- Half of an underwater gripper's beak. Two equal pieces face each other across the plane x = 0, one turned half round the gripper's axis.
- Datum: z forward along that axis, x sideways, y up.
- Pivot: 3 mm pin along y at x = 9.5, z = 24.5, in a fork with a 13 mm slot. The fork ends at z = 30.
- Drive: a bronze lever on the same pin, 3 thick, from y = 3.25 to 6.25. Its tang is 8 wide, centred on x = 9.5, reaches z = 38 and is bonded into the jaw.
- Travel: 34° outward.
- Work: rope, rod or pipe up to 40 across, which must not slip out forward; 1 kg.
- Load: 50 N at z = 61 in gripping; 100 N forward on the pair when the vehicle backs off from a pipe it holds.
- Room: the floor is 21 below the axis at z = 32 and 17 at z = 78.
- Sea water; 80 a year.

A hollow half shell gives a deep, stiff jaw for little weight. It is sintered in PA12, since a mould doesn't pay at 80 a year. The walls are about 3 mm, and the side toward the other jaw is open, so loose powder falls out. Six holes in the outer wall let water through.

The beak is 36 high at its root and narrows to 4 at z = 78, which stays clear of the floor.

A bite of radius 20, cut 6 deep into the rims at z = 53, fits a 40 mm pipe. With the jaws closed on it, the front lips are about 37 apart beyond its middle, so it can't slide out.

The root is solid for 6 mm, but for two 3 mm holes across it, and holds the lever's tang in a socket. The 100 N pull is the worst case: a 40 mm pipe wedges each lip out with 50/0.36 = 139 N, 37 mm from the pivot. That presses the tang with 490 N, or 27 MPa on its side.

The knuckle fills the fork's slot beside the lever, with 0.25 mm of play at the cheek. Its 3.2 pivot hole is sized in a jig.

The model, in CadQuery:

```python
"""Jaw. Half of a hollow beak. The other half is the same piece, turned about the gripper's axis."""

import cadquery as cq

GLUE_GAP = 0.2
FORK_GAP = 13
JAW_X = 9.5
JAW_Z = 24.5
KNUCKLE = 4.5
PIVOT_BORE = 3.2
LEVER_WIDTH = 8
LEVER_THICK = 3
JAW_ROWS = [(32, 21, 18), (61, 18, 13.5), (78, 2.5, 2)]  # z, width, half height
JAW_WALL, JAW_BASE, JAW_PLAY = 3, 6, 0.25
JAW_HOLES = [(12.5, 35, 3), (-12.5, 35, 3), (8, 43, 8), (-8, 43, 8), (5.5, 54, 6), (-5.5, 54, 6), (0, 64, 6), (0, 71, 3)]  # y, z, diameter
BITE_RADIUS, BITE_DEPTH, BITE_Z = 20, 6, 53  # hooks round work up to 40 across


def beak_section(z, width, half, start):
    points = [(start, -half), (0.6 * width, -half), (width, -0.6 * half), (width, 0.6 * half), (0.6 * width, half), (start, half)]
    return cq.Wire.makePolygon([cq.Vector(x, y, z) for x, y in points], close=True)


(z0, w0, h0), (z1, w1, h1), (z2, _, _) = JAW_ROWS
inside = [(z0 + JAW_BASE, w0 - JAW_WALL - 0.6, h0 - JAW_WALL - 0.9), (z1 - 1, w1 - JAW_WALL, h1 - JAW_WALL), (z2 - 6, 3.5, 2.5)]
knuckle_half = FORK_GAP / 2 - JAW_PLAY

jaw = cq.Workplane(obj=cq.Solid.makeLoft([beak_section(*row, 0.05) for row in JAW_ROWS], True))
jaw = jaw.cut(cq.Workplane(obj=cq.Solid.makeLoft([beak_section(*row, -1) for row in inside], True)))

for y, z, d in JAW_HOLES:
    jaw = jaw.cut(cq.Workplane("YZ").center(y, z).circle(d / 2).extrude(w0))

# a bite in the rims centres a rope, rod or pipe
bite = cq.Workplane("XZ").center(BITE_DEPTH - BITE_RADIUS, BITE_Z).circle(BITE_RADIUS).extrude(h0, both=True)
jaw = jaw.cut(bite)

knuckle = (
    cq.Workplane("XZ")
    .workplane(offset=knuckle_half)
    .moveTo(JAW_X - KNUCKLE, JAW_Z)
    .threePointArc((JAW_X, JAW_Z - KNUCKLE), (JAW_X + KNUCKLE, JAW_Z))
    .lineTo(w0 - 2, z0)
    .lineTo(JAW_X - KNUCKLE, z0)
    .close()
    .extrude(LEVER_THICK + GLUE_GAP / 2 - 2 * knuckle_half)
)
jaw = jaw.union(knuckle)

# socket of the lever's tang
socket = (
    cq.Workplane("XY")
    .box(LEVER_WIDTH + GLUE_GAP, LEVER_THICK + GLUE_GAP, JAW_BASE, centered=(True, True, False))
    .translate((JAW_X, knuckle_half - LEVER_THICK / 2, z0))
)
jaw = jaw.cut(socket)

pivot = cq.Workplane("XZ").center(JAW_X, JAW_Z).circle(PIVOT_BORE / 2).extrude(FORK_GAP / 2, both=True)
result = jaw.cut(pivot)
```
